- Turns a robot's head, yet must slip when somebody forces the head by hand.
- Datum: the gear's lower face, on the neck's axis.
- Pinion: 18 teeth, module 0.8, 20° pressure angle, PA6, z 0 to 5. Axes 21.7 mm apart; half of the 0.2 mm backlash belongs to this gear. Ratio 2:1.
- Hub inside: nylon, 22 mm across, and it swells in damp air. From z 4.3 upward it flares at 45° to 25.8 mm. The gear is centred on this flare.
- Below: a steel washer, 26.6 × 22.4 mm, pushes up with 15 N.
- Slip torque wanted: 0.09 N m, within 0.06 to 0.12.
- Room: 16 mm radius, ceiling at z 6.5.
- Dry running, 45° each way.
- One per robot, 50,000 a year.

The ratio asks for 36 teeth, 28.8 mm on the pitch circle. At the highest slip torque a tooth carries 0.12 / 0.0144 = 8.3 N, which a 5.5 mm face bears easily. Acetal runs dry on nylon and steel with steady friction, and the slip torque depends on that.

A 45° cone at the upper edge, from 22.4 to 24.4 mm across, sits on the hub's flare. It centres the gear and adds grip: 15 N becomes 21 N normal to the cone. With the washer's face, the torque is friction × (21.2 × 11.7 + 15 × 12.3) N mm, or 0.09 N m at 0.21. That coefficient has to be tested.

Below the cone the bore stays 0.2 mm clear a side, so a swollen hub can't seize it. The rim between cone and tooth roots is still 1.2 mm thick.

One wire-cut ring moulds all the teeth. The pin gate is on the upper face, where nothing rubs.

The model, in CadQuery:

```python
"""Neck gear."""

import math
import cadquery as cq

DRAFT = 0.6
MODULE = 0.8
GEAR_TEETH = 36
PRESSURE_ANGLE = 20
BACKLASH = 0.2
GEAR_W = 5.5
CLUTCH_CONE = 1.2
GEAR_PLAY = 0.2  # the gear's bore stays clear of the hub when that swells in damp air
HUB_D = 22


def tan(degrees):
    return math.tan(math.radians(degrees))


def turned(*points):
    """The solid that a (radius, height) polygon sweeps about z."""
    return cq.Workplane("XZ").polyline(points).close().revolve(360, (0, 0), (0, 1))


def gear_outline(teeth):
    """Involute teeth, the first on +x; each wheel gives up half of the backlash."""
    pitch = MODULE * teeth / 2
    base, tip, root = pitch * math.cos(math.radians(PRESSURE_ANGLE)), pitch + MODULE, pitch - 1.25 * MODULE

    def involute(r):
        angle = math.acos(min(base / r, 1))
        return math.tan(angle) - angle

    def at(r, angle):
        return (r * math.cos(angle), r * math.sin(angle))

    half = math.pi / (2 * teeth) - BACKLASH / (4 * pitch) + involute(pitch)
    radii = [root + (tip - root) * k / 5 for k in range(6)]
    step = 2 * math.pi / teeth
    outline = cq.Workplane("XY").moveTo(*at(root, involute(root) - half))
    for k in range(teeth):
        rise, fall = ([at(r, k * step + side * (half - involute(r))) for r in radii] for side in (-1, 1))
        outline = (
            outline.spline(rise[1:], includeCurrent=True)
            .threePointArc(at(tip, k * step), fall[-1])
            .spline(fall[-2::-1], includeCurrent=True)
            .threePointArc(at(root, (k + 0.5) * step), at(root, (k + 1) * step - half + involute(root)))
        )
    return outline.close()


cone_z, bore = GEAR_W - CLUTCH_CONE, HUB_D / 2 + GEAR_PLAY
gear = (
    gear_outline(GEAR_TEETH)
    .extrude(GEAR_W)
    .cut(turned((0, 0), (bore + cone_z * tan(DRAFT), 0), (bore, cone_z + GEAR_PLAY), (HUB_D / 2 + CLUTCH_CONE, GEAR_W), (0, GEAR_W)))
)

result = gear
```
